The chest cover of a small toy robot goes on over the closed body and hides the loudspeaker. Millimetres from the floor point under the wheel axle: x to the rear, y sideways, z up.

- Body face behind it: clear spots at (x, z) = (−43.4, 27) and (−35.7, 65.2), y ±25. Beside each, a ridge on the body ends at y ±23.55.
- Two body windows, y ±4.05 and 4.4 high, at z 23.2 and 69. The wall's inner face is there at x −41.15 and −32.95, leaning 16° either way.
- Shoulders from z 84.5 up, with guards out to y ±42 above z 99, meet the cover at x −11.1.
- Two collar horns stand within y ±20.2 above z 82.4; leave them free.
- Loudspeaker: 28 across, centred at z 51.7, just behind the body face.
- A child's push and sideways knocks; fitted without tools.
- 60,000 a year.

The cover shows and must spring into place, so I mould it in ABS with a 1.8 mm wall, bowed 2 mm forward at the middle.

Four hooks, a pair for each body window, carry 0.4 mm barbs that catch behind the wall. Each hook is about 1.05 mm thick at its tip and follows the wall's 16° lean, so the barb bears along its full 4 mm. Slots in the front face lie over the barbs: blades of the mould pass through them, and no slides are needed.

Hooks alone would let the cover rock. Four 2.6 mm studs therefore rest on the clear spots at y ±25, and the ridges beside them take a sideways knock.

Seven slots, 1.5 mm high at 3.4 mm pitch, let the sound out within a 26 mm circle. The outline widens to y ±42 at the shoulders, and its notch clears the horns' sides by about 1.5 mm.

The model, in CadQuery:

```python
"""Shield."""

import math
import cadquery as cq

FAIR = "fair"
WALL = 1.8
DRAFT = 1.0
RIB_DRAFT = 0.6
HULL_Y = 30
HULL = [(-33, 74), (-41, 46, 40), (-43.7, 27, 10), (-40, 14), (0, 14), (0, 74)]  # the front of the body, where the studs bear
SHIELD = [(-48.8, 16), (-44, 46, FAIR), (-37.6, 71, FAIR), (-28.7, 84.6, FAIR), (-17.5, 96.3, FAIR), (-7, 102.4)]
SHIELD_EDGE = [(32, 19.5, 4), (31, 72, 6), (42, 83, 1), (42, 110), (21.8, 110), (21.8, 83, 2), (14, 79, 2)]
SHIELD_SEAM_X, SHIELD_CROWN = -11.1, 2
SHIELD_STUDS, SHIELD_STUD_Y, SHIELD_STUD_D = [(-43.4, 27), (-35.7, 65.2)], 25, 2.6  # x, z on the body's wall
HOOKS = [(23.2, -41.15, -16), (69, -32.95, 16)]  # z, x and lean of the wall's inside
HOOK_Y, HOOK_W, HOOK_T, HOOK_BARB = 4, 4, 1.15, 0.4
SPEAKER_AT = (-35.9, 0, 51.7)
SPEAKER_D = 28
SOUND_SLOTS, SOUND_PITCH = 7, 3.4


def slope(degrees):
    return math.tan(math.radians(degrees))


def both_sides(half):
    """An outline that is symmetric about u = 0."""
    return half + [(-p[0], *p[1:]) for p in reversed(half) if p[0]]


def grown(points, by):
    """An outline moved outward, or inward if by is negative."""
    flat = [cq.Vector(*p[:2]) for p in points]
    way = math.copysign(1, sum(a.cross(b).z for a, b in zip(flat, flat[1:] + flat[:1])))
    out = []
    for i, p in enumerate(points):
        come = (flat[i] - flat[i - 1]).normalized()
        go = (flat[(i + 1) % len(flat)] - flat[i]).normalized()
        normal = cq.Vector(come.y + go.y, -come.x - go.x) * way
        if FAIR in p:
            normal = normal.normalized()
        else:
            normal = normal * (1 / (1 + come.dot(go)))
        moved = flat[i] + normal * by
        rest = p[2:]
        if rest and FAIR not in p:
            rest = (p[2] + by * math.copysign(1, come.cross(go).z * way),)
        out.append((moved.x, moved.y, *rest))
    return out


def outline(axis, w, points):
    """The closed wire of an outline, across an axis at w; a point's third number rounds its corner."""
    at = [cq.Vector(*p[:2]) for p in points]
    corners = []
    for i, p in enumerate(points):
        if len(p) == 2:
            corners.append([at[i]])
            continue
        back = (at[i - 1] - at[i]).normalized()
        on = (at[(i + 1) % len(at)] - at[i]).normalized()
        half = back.getAngle(on) / 2
        cut = p[2] / math.tan(half)
        middle = (back + on).normalized() * (p[2] / math.sin(half) - p[2])
        corners.append([at[i] + back * cut, at[i] + middle, at[i] + on * cut])
    plane, origin = {"x": ("YZ", (w, 0, 0)), "y": ("XZ", (0, w, 0))}[axis]
    start = corners[0][-1]
    path = cq.Workplane(plane, origin=origin).moveTo(start.x, start.y)
    for corner in corners[1:] + corners[:1]:
        path = path.lineTo(corner[0].x, corner[0].y)
        if len(corner) == 3:
            path = path.threePointArc((corner[1].x, corner[1].y), (corner[2].x, corner[2].y))
    return path.close().val()


def drafted(axis, points, root, tip, draft=DRAFT, true_at=None):
    """A prism that narrows from its root to its tip; the outline holds at the tip, or at true_at."""
    lean = slope(draft) * math.copysign(1, tip - root)
    true_at = tip if true_at is None else true_at
    wires = [outline(axis, w, grown(points, (true_at - w) * lean)) for w in (root, tip)]
    return cq.Workplane(obj=cq.Solid.makeLoft(wires, True))


def shield_form(inset):
    closed = [*SHIELD, (10, 104), (10, -5), (-52, -5)]
    wires = []
    for y in (-60, 0, 60):
        points = [p[:2] for p in grown(closed, SHIELD_CROWN * (1 - (y / 34) ** 2) - inset)]
        wires.append(
            cq.Workplane("XZ", origin=(0, y, 0))
            .spline(points[:6])
            .lineTo(*points[6])
            .lineTo(*points[7])
            .lineTo(*points[8])
            .close()
            .val()
        )
    return cq.Workplane(obj=cq.Solid.makeLoft(wires, False))


def hook_blade(z, catch, lean, profile, extra=0.0):
    """A profile of (x from the catch, y), sheared to lie along the body's wall."""
    half = HOOK_W / 2 + extra
    shift = half * slope(lean)
    wire = cq.Wire.makePolygon([cq.Vector(catch - shift + x, y, z - half) for x, y in profile], close=True)
    return cq.Workplane(obj=cq.Solid.extrudeLinear(wire, [], cq.Vector(2 * shift, 0, 2 * half)))


shield = (
    shield_form(0)
    .cut(shield_form(WALL))
    .intersect(drafted("x", both_sides(SHIELD_EDGE), SHIELD_SEAM_X, -55, DRAFT, -30))
)

# Sound slots, studs that bear on the body, and four sprung hooks
for i in range(SOUND_SLOTS):
    dz = (i - (SOUND_SLOTS - 1) / 2) * SOUND_PITCH
    half, z = math.sqrt((SPEAKER_D / 2 - 1) ** 2 - dz**2), SPEAKER_AT[2] + 1.5 + dz
    slot = cq.Workplane("YZ", origin=(-55, 0, z)).rect(2 * half, 1.5).extrude(20).edges("|X").fillet(0.7)
    shield = shield.cut(slot)

room = shield_form(WALL / 2)
body = drafted("y", HULL, 0, HULL_Y)
for x, z in SHIELD_STUDS:
    high = x + 3 + 55
    post = cq.Solid.makeCone(
        SHIELD_STUD_D / 2 + high * slope(RIB_DRAFT),
        SHIELD_STUD_D / 2,
        high,
        cq.Vector(-55, SHIELD_STUD_Y, z),
        cq.Vector(1, 0, 0),
    )
    stud = cq.Workplane(obj=post).intersect(room).cut(body)
    shield = shield.union(stud).union(stud.mirror("XZ"))

inside, barb = HOOK_Y - HOOK_T, HOOK_Y + HOOK_BARB
profile = [(-12, inside - 0.35), (2.2, inside), (2.2, HOOK_Y - 0.1), (0.5, barb), (0, barb), (0, HOOK_Y - 0.01), (-12, HOOK_Y - 0.19)]
for hook in HOOKS:
    blade = hook_blade(*hook, profile).intersect(room)
    shield = shield.union(blade).union(blade.mirror("XZ"))

# Slots in the shield's face, over the barbs
window = [(-20, HOOK_Y - 0.3), (0, HOOK_Y), (0, HOOK_Y + 1.3), (-20, HOOK_Y + 1.6)]
for hook in HOOKS:
    slot = hook_blade(*hook, window, 0.2)
    shield = shield.cut(slot).cut(slot.mirror("XZ"))

result = shield
```
